- Guards the underside of an open spur gear that drives a cart wheel, and keeps grit out and grease in.
- Datum: the gear's axis, 150 above the floor, and the face of the steel cheek behind the gear.
- Gear: 192 over the tips, 21 rpm, teeth from 15 to 65 out from the cheek. From there to the wheel its neck is 168 across. The wheel's side face turns at 90, and is dished to 100 inside a radius of 105.
- The cheek closes the back with a round edge of radius 100 about the axis.
- A fixed hood covers the pinion, up at 45 degrees. Its two flat legs have outer faces 196 apart and end 35 from the gear's axis.
- Each leg has two M5 threads, 54 from the axis and 22.5 and 62.5 out from the cheek.
- At least 45 must stay free above the floor.
- It must come off downward for greasing. 120 a year.

Ground clearance sets the shape: the guard must hug the gear. A strip of 2 mm DC01, about 451 x 85, is laser-cut with its holes and rolled to a U. This soft sheet rolls easily, and no press tool is needed.

The inner radius of 98 runs 2 mm clear of the tooth tips and lines up with the hood's legs. The outside, at 100, leaves 50 mm above the floor.

The straight legs run 70 past the axis, so they lap the hood by 35. Holes of 6 give the M5 screws some play. The width of 85 starts at the cheek and stops 5 short of the wheel's side face. The cheek closes one side. On the other a plain edge would stand open to the dished wheel by 15 mm, and let grit in and grease creep out over it. So the pan has a lip on that side: a U of the same 2 mm sheet, laser-cut flat and welded inside the edge. At 11 wide it clears the gear's neck by 3, and it ends 30 past the axis, 5 short of the hood's legs. Its own legs stand 174 apart, so the pan still draws off past the neck. For a wheel on the cart's other side the same pan is turned over.

Beyond the lip the hood's own side is open to the wheel, up to a lid that ends 104 from the axis. Grit gets in there too, and the pan cannot close it, so a cover over that gap is asked of the hood's designer: 196 wide and 74 long, from the lip's ends to the lid, and cut out to a radius of 87, which clears the neck by 3. Laid on the hood's edge, 85 out from the cheek, it may be 3 thick with flush screws, and leaves 2 to the wheel's side face. It must be screwed on, after the reducer and before the wheel, for two of the reducer's screws are reached through the gap.

The model, in build123d:

```python
"""Gear pan. Its legs run toward -x, where the pinion is, and lap over the hood's.

The gear's axis is the y axis; y = 0 is halfway across the width, 42.5 out from the cheek, and the wheel is toward +y.
"""

from build123d import *

MODULE = 4
GEAR_TEETH = 46
PINION_TEETH = 26
CENTRES = MODULE * (GEAR_TEETH + PINION_TEETH) / 2
PAN_R, PAN_T, PAN_LEG = MODULE * (GEAR_TEETH + 2) / 2 + 2, 2, 70  # the guard: a pan round the gear, a hood round the pinion
GUARD_W, GUARD_SCREW_AT, GUARD_SCREW_PITCH, PAN_HOLE = 85, 90, 40, 6
LIP_W, LIP_LEG = 11, 30  # clears the gear's neck by 3 and the hood's legs by 5

with BuildPart() as pan:
    with BuildSketch(Plane.XZ):
        for radius, mode in ((PAN_R + PAN_T, Mode.ADD), (PAN_R, Mode.SUBTRACT)):
            SlotCenterPoint((-PAN_R, 0), (0, 0), 2 * radius, mode=mode)
        with Locations((-PAN_LEG, 0)):
            Rectangle(4 * PAN_R, 4 * PAN_R, align=(Align.MAX, Align.CENTER), mode=Mode.SUBTRACT)
    extrude(amount=GUARD_W / 2, both=True)
    with BuildSketch(Plane.XZ.offset(-GUARD_W / 2)):  # the lip, welded inside the edge on the wheel's side
        for radius, mode in ((PAN_R, Mode.ADD), (PAN_R - LIP_W, Mode.SUBTRACT)):
            SlotCenterPoint((-PAN_R, 0), (0, 0), 2 * radius, mode=mode)
        with Locations((-LIP_LEG, 0)):
            Rectangle(4 * PAN_R, 4 * PAN_R, align=(Align.MAX, Align.CENTER), mode=Mode.SUBTRACT)
    extrude(amount=PAN_T)
    with Locations((GUARD_SCREW_AT - CENTRES, 0)), GridLocations(0, GUARD_SCREW_PITCH, 1, 2):
        Hole(PAN_HOLE / 2)

result = pan.part
```
